A flat water tank hangs under the rear of a mopping robot. This is its lid, and also what holds the tank on. Datum: x rearward from the axle, y sideways, z from the floor.

- It closes a tray whose rim lies at z 19: a circle of radius 161.5 cut off at x 79, with 4 mm corners and 2 mm walls. The joint must be watertight.
- The chassis's underside is at z 21.
- The chassis has two slots at x 112, 9.6 mm long, y ±95.1 to ±98.15. Beside each, a wall on the outer side ends at z 32.9, with its inner face at y ±98.26.
- It must hold 15 N downward when a sill tips the robot, and come off by hand at 30 N or less, without tools.
- A rubber plug needs a 14 mm hole at (125, 0), in a 2 mm wall.
- Always wet; 50,000 a year.

The tray is a moulding, so the lid is moulded in the same ABS, and the two can be welded into one tight tank. The plate is 2 mm thick and fills the gap between rim and chassis. A lip 1.5 mm deep drops inside the walls with 0.15 mm of clearance and centres it for the weld. The weld is ultrasonic. A plate that lay flat on the rim would give it no ridge to melt, and the joint couldn't be counted on to be tight. So a pointed ridge 0.5 mm high and 0.6 wide runs all round the plate's underside, above the middle of the rim. It is drawn as moulded; the weld melts it down until the plate meets the rim.

Two snap arms rise through the slots. Each is 9 mm wide and 1.7 thick, with a 0.9 mm barb that overlaps its wall by 0.64. Bending it that far over 12.6 mm takes about 8 N and strains the ABS by about 1%. The barbs are ramped both ways, at 45 degrees on the side that holds, so with a wet friction of 0.2 each lets go at about 12 N. Together they hold about 24 N, between the two limits. Dry, with a friction of 0.4, one needs about 19 N, and prying at one side frees them one by one.

The arms are strained most at their roots. On its way through the slot each arm bends 0.75 mm, which strains it by 1.2%. A sharp corner at its root would about double that, close to where ABS yields, and arms that are snapped at every filling could crack there. So the roots have a radius of 0.5 mm on the inner and outer faces, which keeps the peak to about 1.4 times, or 1.7%. A full radius would meet the slot's edge 0.05 mm early and take up half of the 0.11 mm of play under the barbs. Its lowest 0.1 mm is therefore sunk in the plate, and it ends 0.07 mm short of the edge.

Windows under the barbs would simplify the mould but let the water out. Two slides form them instead.

CAD program (build123d, mm):

```python
"""Tank cover."""

import math
from build123d import *

DRAFT = 0.6
ROOT_R = 0.5  # at the roots of the snap arms
HEM = 21
HOOK_W = 9
HOOK_T = 1.3
BARB = 0.6
BARB_RISE = BARB - 0.25  # less BARB, it starts the ramp of 45 degrees 0.25 below the catch, whatever the barb's size
TANK_X = 79
TANK_R = 161.5
TANK_WALL = 2
TANK_RIM = HEM - TANK_WALL
TANK_HOOK, TANK_HOOK_T, TANK_BARB, TANK_CATCH, FILLER, FILLER_D = (112, 98), 1.7, 0.9, 33, (125, 0), 14
SIDES = (-1, 1)
SLOPE = math.tan(math.radians(DRAFT))
ALONG_Y = Plane.XZ  # sketched in x and z; its normal is -y


def rect(x0, x1, y0, y1, r=0):
    with BuildSketch() as sketch:
        with Locations(((x0 + x1) / 2, (y0 + y1) / 2)):
            Rectangle(abs(x1 - x0), abs(y1 - y0))
        if r:
            fillet(sketch.vertices(), r)
    return sketch.sketch


def patch(centre, length, width, r=0):
    return rect(centre[0] - length / 2, centre[0] + length / 2, centre[1] - width / 2, centre[1] + width / 2, r)


def outline(*corners):
    """A polygon; a third number rounds that corner."""
    with BuildSketch() as sketch:
        Polygon(*[corner[:2] for corner in corners], align=None)
        for x, y, r in (corner for corner in corners if len(corner) > 2):
            fillet(sketch.vertices().sort_by_distance((x, y, 0))[0], r)
    return sketch.sketch


def prism(sketch, start, end, draft=DRAFT, plane=Plane.XY):
    """The sketch extruded from start to end, narrowing by the draft on its way."""
    solids = []
    for face in sketch.faces():
        face, way = face if face.normal_at().Z > 0 else -face, Vector(0, 0, abs(end - start))
        solid = Solid.extrude_taper(face, way, draft) if draft else Solid.extrude(face, way)
        solids.append(plane.location * Pos(0, 0, start) * (solid if end > start else solid.mirror(Plane.XY)))
    return solids[0] if len(solids) == 1 else Compound(solids)


def cones(points, d, start, end, draft=DRAFT, plane=Plane.XY):
    """Round posts from start to end, d across at the end."""
    way, length = plane.z_dir * math.copysign(1, end - start), abs(end - start)
    feet = [Plane(plane.from_local_coords((x, y, start)), z_dir=way) for x, y in points]
    wider = length * math.tan(math.radians(draft))
    return [Solid.make_cone(d / 2 + wider, d / 2, length, foot) if draft else Solid.make_cylinder(d / 2, length, foot) for foot in feet]


def bar(profile, y0, y1):
    """A profile in x and z, extruded along y."""
    return prism(profile, -y1, -y0, 0, ALONG_Y)


def pad(sketch, start, end, draft=DRAFT, plane=Plane.XY):
    add(prism(sketch, start, end, draft, plane))


def holes(points, d, start, end, draft=0, plane=Plane.XY):
    add(cones(points, d, start, end, draft, plane), mode=Mode.SUBTRACT)


def keep(solid):
    add(solid, mode=Mode.INTERSECT)


def hook_face(foot, catch, barb=BARB):
    neck = catch + BARB_RISE - BARB
    return [((foot - neck) * SLOPE, foot), (0, neck), (barb, neck + barb)]


def hook(foot, catch, taper, thick=HOOK_T, barb=BARB):
    """A snap arm whose face stands at x = 0, with its barb toward +x. The barb is ramped both ways, so that a pull frees it."""
    with BuildPart() as arm:
        add(taper)
        lean, face = (catch - foot) * SLOPE, hook_face(foot, catch, barb)
        front, back, sunk = face[0][0], -thick - lean, foot - 0.1  # the roots' radii start in the plate, so that they end short of the slot's edge
        keep(bar(outline((front + 1, foot - 1), (front + 1, sunk), (front, sunk, ROOT_R), *face[1:], (barb - 0.02, face[-1][1] + 0.4), (-0.3, catch + 3), (0.1 - thick, catch + 3),
                         (back, sunk, ROOT_R), (back - 1, sunk), (back - 1, foot - 1)), -HOOK_W, HOOK_W))
    return arm.part


def tank_plan(inset=0):
    with BuildSketch() as plan:
        Circle(TANK_R - inset)
        add(rect(TANK_X + inset, 200, -200, 200), mode=Mode.INTERSECT)
        fillet(plan.vertices(), max(4 - inset, 1))
    return plan.sketch


def tank_hook_places():
    return [Pos(TANK_HOOK[0], side * TANK_HOOK[1], 0) * Rot(0, 0, side * 90) for side in SIDES]


with BuildPart() as cover:
    pad(tank_plan(), TANK_RIM, HEM)
    add(prism(tank_plan(TANK_WALL / 2 - 0.3), TANK_RIM, TANK_RIM - 0.5, 30) - prism(tank_plan(TANK_WALL / 2 + 0.01), TANK_RIM - 0.5, TANK_RIM, 30))  # the ridge that melts in the weld
    add(prism(tank_plan(TANK_WALL + 0.15), TANK_RIM, TANK_RIM - 1.5, 0) - prism(tank_plan(TANK_WALL + 1.3), TANK_RIM, TANK_RIM - 1.5, 0))  # locates it for welding
    arm = hook(HEM, TANK_CATCH, prism(patch((0, 0), 10, HOOK_W), HEM, TANK_CATCH + 3), TANK_HOOK_T, TANK_BARB)
    add([place * arm for place in tank_hook_places()])
    holes([FILLER], FILLER_D, TANK_RIM, HEM)

result = cover.part
```
